We need the lower half of a plug-in optical module's housing. Datum: centre of the lower front edge; x across, y rearward, z up, mm.

The upper half meets it at z 4.2, screws at (0, 2.4) and (±7.1, 47.8); its nose, 13.8 wide, reaches down to z 1 ahead of y 8.1. Our underside is z 0 ahead of y 9 and z 1.95 behind; a cage lip must lift its end, y 65.6, by 1.3.

Cage tabs pull 45 N a side at y 27.1, below a latch tail at z 5.45. Latch feet, x 7.7–8.35, y 19.2–26.8, reach down to z 3.6, travel 2.3 forward, then pull 15 N each. Handle cams push rearward at x 8.45–9.15, y 2.9, 5 N each.

A board 14.8 wide lies on z 4.2 behind y 30.8. Fibre barrels, 2.9 across, lie at x ±3.125, z 6.2. The plug bays ahead of them, 4.7 wide, reach down to z 3.85 and end at y 12.9. A gasket and its retainer, 10.8 wide, stand round the barrels at y 13.7–16.2 and reach down to z 3.7. Behind the barrel at x −3.125 sits a 1 W laser, 5.4 wide, y 21–28, its underside at z 3.6. It must not touch our metal, but sheds heat into it through a soft pad, 5 × 6.5 and 1 thick, squeezed to 0.8. Behind the other barrel sits a round receiver, up to 5.3 across, which ends at y 24 and reaches down to z 3.55; it must not touch our metal either. The joint must stop radio noise. Yearly need: 50,000.

The cover takes the latch's pull and must conduct, so it is die-cast zinc, nickel plated. All its features open up or down, so the die needs no slide.

It is a tray with a 0.7 floor. Ledges at z 4.2 carry the board's edges. At the rear a ramp rises 1.3 over 2.2, about 30 degrees, to climb the cage's lip.

A shoulder stands up at y 27.1 on each side and stops at z 5.37, just under the latch's tail. Its front edge is chamfered, so that a lifted tab rides over it. The grooves for the latch feet end at y 16.7. That leaves 0.2 beyond the 2.3 travel, and then 15 N bears on 0.65 × 0.6, or 38 MPa.

At the front, two cheeks at y 2.9 take the cams. A groove 0.68 wide and 0.48 deep along each side holds a 0.6 conductive cord, squeezed 20%. The countersinks are cast, and the two under the body are sunk 0.1, so no screw head scrapes the cage.

CAD program (CadQuery, mm):

```python
"""Cover."""

from math import radians, tan
import cadquery as cq

LENGTH = 78
HALF = 18.35 / 2
BELLY = 1.95
NOSE = 9
WALL = 1
SHOULDER, LEAD = 27.1, 0.35  # where the cage's tabs bear, and the chamfer that a lifted tab rides over
SEAM, SKIRT, COVER_END, COVER_RAMP = 4.2, 3.25, 65.6, 2.25
FLOOR = 2.65
INSIDE_R = 0.35
PARTING = 8.7
DRAFT = 1
CORE_DRAFT = 2
EDGE = 0.25
PLAY = 0.08
PLATE = 1
PORT = 6.25 / 2
AXIS = 6.2
BAY = 4.76
SILL = 8.1
BAY_FLOOR = AXIS - BAY / 2
BARREL = 2.9
BAY_END = 12.9
BULKHEAD, RIB, SEAT_HALF = (BAY_END, 13.7), (16.2, 17), 5.5
LASER = (21, 28)
LASER_W = 5.4
LASER_H = 5.2
ISOLATION = 0.37  # the packages are the circuit's ground, and stand clear of the case
SEAT_FLOOR = 3.7
GROOVE_W = 0.68
GROOVE_DEPTH = 0.48
CORD_PATH = [(6, 17), (6, 19.7), (6.9, 20.6), (6.9, 30.95), (8.22, 32.27), (8.22, 64)]
COVER_ROOM = [(4.6, RIB[1]), (4.6, 19.7), (6, 21.1), (6, 31.6), (7, 32.6)]
ARM_W = 2.9
SLIDER_IN = 7
PIVOT = (1.9, 4.85)
CAM_AT = (0.8, 4.45)
CAM_R = 2.95
CHEEK, CHEEK_IN = ((ARM_W + 0.06, SEAM), (ARM_W - 0.06, PLATE)), 8.45
STROKE = round(sum(PIVOT) - CAM_AT[1] + CAM_R - CHEEK[0][0], 1)
OVERTRAVEL = 0.2
WEB = (7.7, 8.35)
RAIL_Z = (3.6, 9.3)
HOLLOW = 19.2
TAIL_H = 1.5
TAIL_END = SHOULDER + STROKE + 0.5
BOARD_HALF = 7.4
CARD_HALF = 6.6
REAR_WALL = COVER_END - WALL
LASER_PAD = (5, 6.5)
LASER_PAD_T = 1
SQUEEZED = 0.8
PAD_R = 0.5
PAD_RIM = 0.4
SCREW = 1.6
HEAD = 2.8
BOSS = 3.2
SUNK = 0.1
NOSE_SCREW = (0, 2.4)
SIDE_SCREWS = [(-7.1, 47.8), (7.1, 47.8)]
LEAN, CORE_LEAN = tan(radians(DRAFT)), tan(radians(CORE_DRAFT))


def mid(span):
    return sum(span) / 2


def about(centre, size):
    return centre - size / 2, centre + size / 2


def both(half):
    return -half, half


def block(x, y, z, draft=0, r=0, pair=False):
    """A rectangle over the spans x and y, drawn from z[0] to z[1] and narrowing that way; pair adds its mirror image."""
    plan = cq.Sketch().rect(x[1] - x[0], y[1] - y[0])
    if r:
        plan = plan.vertices().fillet(r)
    body = (
        cq.Workplane("XY", origin=(mid(x), mid(y), z[0]))
        .placeSketch(plan)
        .extrude(z[1] - z[0], taper=draft)
    )
    return body.mirror("YZ", union=True) if pair else body


def symmetric(points):
    return points + [(-x, y) for x, y in reversed(points)]


def laser_seat(body, wall, side):
    """The rim of the thermal pad above (side 1) or below (-1) the laser, which floats between the two."""
    seat = AXIS + side * (LASER_H / 2 + SQUEEZED * LASER_PAD_T)
    rim = seat - side * PAD_RIM
    return body.union(
        block(about(-PORT, LASER_PAD[0] + 1.8), about(mid(LASER), LASER_PAD[1] + 1.5), (wall, rim), CORE_DRAFT, 1)
    ).cut(
        block(about(-PORT, LASER_PAD[0] + 0.2), about(mid(LASER), LASER_PAD[1] + 0.2), (rim, seat), CORE_DRAFT, PAD_R)
    )


def shoulder_leads(body):
    """Chamfers the latch shoulders, so that a lifted cage tab rides over them."""
    corners = (
        cq.Workplane("XY", origin=(0, 0, SEAM))
        .polyline([(HALF - LEAD, SHOULDER), (HALF + LEAD, SHOULDER), (HALF + LEAD, SHOULDER + 4 * LEAD)])
        .close()
        .extrude(PARTING - SEAM)
        .mirror("YZ", union=True)
    )
    return body.cut(corners)


ramp = [(COVER_END - 0.05, SKIRT), (COVER_END - COVER_RAMP, BELLY)]

# Tray with a ramp that lifts it into the cage, nose plate, and the cheeks on which the bail's cams bear
cover = (
    cq.Workplane("XZ")
    .polyline(symmetric([(HALF - LEAN * SEAM, 0), (HALF, SEAM)]))
    .close()
    .extrude(-COVER_END)
)
outline = (
    cq.Workplane("YZ")
    .polyline([(-1, PLATE), *CHEEK[::-1], (-1, SEAM)])
    .close()
    .polyline([(NOSE - 0.05, 0), (LENGTH, 0), (COVER_END, SEAM), *ramp, (NOSE, BELLY)])
    .close()
    .extrude(HALF + 1, both=True)
)
cover = cover.cut(outline)
cover = cover.edges("<Z").fillet(EDGE)
cover = (
    cover.edges()
    .filter(
        lambda e: BELLY - 0.01 < e.Center().z < SEAM - 0.1
        and e.Center().y > NOSE + 1
        and abs(e.Center().x) > 1
    )
    .fillet(EDGE)
)
cover = cover.cut(block(both(SLIDER_IN + 0.1), (0, SILL + 0.15), (SEAM, PLATE), CORE_DRAFT))
cover = cover.cut(block(both(CHEEK_IN), (0, ARM_W + 1), (SEAM, PLATE), CORE_DRAFT))
cover = (
    cover.edges("|X")
    .filter(lambda e: abs(e.Center().z - PLATE) < 0.01 and e.Center().y > SILL - 1)
    .fillet(INSIDE_R)
)

# Bay floors, seat of the optics, saddles and room
cover = cover.cut(block(about(PORT, BAY - 0.06), (SILL, BAY_END), (SEAM, BAY_FLOOR + 0.03), pair=True))
cover = cover.cut(block(both(SEAT_HALF), (BULKHEAD[1] - 0.1, RIB[0] + 0.15), (SEAM, SEAT_FLOOR), 5))
for y in ((BULKHEAD[0] + 0.05, BULKHEAD[1]), (RIB[0] + 0.15, RIB[1])):
    cover = cover.union(block(about(PORT, BARREL - PLAY), y, (SEAT_FLOOR, SEAM + 1), pair=True))
barrels = (
    cq.Workplane("XZ", origin=(0, BULKHEAD[0], 0))
    .pushPoints([(-PORT, AXIS), (PORT, AXIS)])
    .circle(BARREL / 2 + PLAY)
    .extrude(BULKHEAD[0] - RIB[1])
)
cover = cover.cut(barrels)
room = cq.Wire.makePolygon(
    [(x, y, SEAM) for x, y in symmetric([*COVER_ROOM, (COVER_ROOM[-1][0], REAR_WALL)])], close=True
)
room = room.fillet2D(0.5, room.Vertices())
room_floor = room.offset2D(-(SEAM - FLOOR) * CORE_LEAN, "intersection")[0].moved(cq.Location((0, 0, FLOOR - SEAM)))
cover = cover.cut(cq.Workplane(obj=cq.Solid.makeLoft([room, room_floor], True)))
ramp_wall = (
    cq.Workplane("YZ")
    .polyline([*ramp[::-1], (REAR_WALL, SKIRT + 0.25), (COVER_END - COVER_RAMP - 0.2, FLOOR)])
    .close()
    .extrude(BOARD_HALF, both=True)
)
cover = cover.union(ramp_wall)
cover = cover.cut(block(both(CARD_HALF - 0.4), (REAR_WALL - 1, COVER_END + 1), (SEAM, SEAM - 0.2)))
cover = cover.cut(
    block(
        about(-PORT, LASER_W + 2 * ISOLATION),
        (LASER[0] - ISOLATION, LASER[1] + ISOLATION),
        (SEAM, FLOOR),
        CORE_DRAFT,
        0.7,
    )
)
cover = laser_seat(cover, FLOOR, -1)

# Lower latch shoulders, grooves that hold the sliders' feet in and end their travel, and those of the seam gaskets
cover = cover.union(
    block((WEB[0], HALF - PLAY), (SHOULDER, TAIL_END), (SEAM, AXIS - TAIL_H / 2 - PLAY), DRAFT, pair=True)
)
cover = shoulder_leads(cover)
flare = (SEAM - RAIL_Z[0] + 0.1) * CORE_LEAN
cover = cover.cut(
    block(
        (WEB[0] - PLAY - flare, WEB[1] + PLAY + flare),
        (HOLLOW - STROKE - OVERTRAVEL - flare, SHOULDER - 0.1 + flare),
        (SEAM, RAIL_Z[0] - 0.1),
        CORE_DRAFT,
        pair=True,
    )
)
cord_path = cq.Wire.makePolygon([(x, y, SEAM) for x, y in CORD_PATH]).fillet(1)
groove = cq.Solid.extrudeLinear(cord_path.offset2D(GROOVE_W / 2)[0], [], cq.Vector(0, 0, -GROOVE_DEPTH))
cover = cover.cut(cq.Workplane(obj=groove).mirror("YZ", union=True))

# Screw bosses and countersinks
bosses = (
    cq.Workplane("XY", origin=(0, 0, FLOOR))
    .pushPoints(SIDE_SCREWS)
    .circle(BOSS / 2)
    .extrude(SEAM - FLOOR, taper=CORE_DRAFT)
    .intersect(cq.Workplane("XY").box(2 * BOARD_HALF, 2 * LENGTH, 4 * SEAM))
)
cover = cover.union(bosses)
x, y = SIDE_SCREWS[1]
cover = cover.cut(block((x, CORD_PATH[-1][0]), about(y, SCREW + 0.2), (SEAM, SEAM - GROOVE_DEPTH), pair=True))
for x, y, z, sunk in [(*NOSE_SCREW, 0, 0), *((*at, BELLY, SUNK) for at in SIDE_SCREWS)]:
    underside = cq.Workplane(cq.Plane(origin=(x, y, z), xDir=(1, 0, 0), normal=(0, 0, -1)))
    cover = cover.copyWorkplane(underside).cskHole(SCREW + 0.1, HEAD + 2 * sunk, 90, 3)

result = cover
```
